- Closes the rear end of a robot's balancer barrel against dust and fingers.
- The barrel's end is a flat machined face about 150 mm across, with a 90 mm opening and four M6 threads on a 116 circle.
- A rod's end lies 6 mm inside that face at rest and may come 2 mm nearer; in work it moves away.
- No pressure: the barrel breathes elsewhere.
- It comes off when the rod's nut is checked, or when a jack is screwed to the same threads.
- Painted with the arm; 300 a year.

With the rod never nearer than 4 mm to the face and no pressure behind it, a flat disc will do; a dished cover would only add a tool. It is cut by laser from 3 mm mild steel and painted.

The disc is 136 mm across. It overlaps the opening by 23 all round and leaves nearly 7 of metal outside the screw holes, while staying inside the machined face. Four 6.6 mm holes match the M6 threads, so the cap comes off with one key and frees them for the jack. There is also a 6 mm hole in the middle, which has no filter and must be plugged to keep dust out.

The part in CadQuery (millimetres):

```python
"""Balancer cap."""

import math
import cadquery as cq

CLEARANCE = {3: 3.4, 4: 4.5, 5: 5.5, 6: 6.6, 8: 9, 10: 11, 12: 13.5, 16: 17.5, 20: 24}


def polar(radius, angle, centre=(0, 0)):
    return centre[0] + radius * math.cos(math.radians(angle)), centre[1] + radius * math.sin(math.radians(angle))


def ring(circle, count, first=0, but=()):
    """Even points on a bolt circle, but for those at the angles named."""
    return tuple(polar(circle / 2, a) for a in (first + k * 360 / count for k in range(count)) if a not in but)


CAP_D = 136
CAP_POINTS = ring(116, 4, 45)

SHEET = 3


def make_balancer_cap():
    return (
        cq.Workplane("XY")
        .circle(CAP_D / 2)
        .circle(6 / 2)
        .pushPoints(CAP_POINTS)
        .circle(CLEARANCE[6] / 2)
        .extrude(SHEET)
    )


result = make_balancer_cap()
```
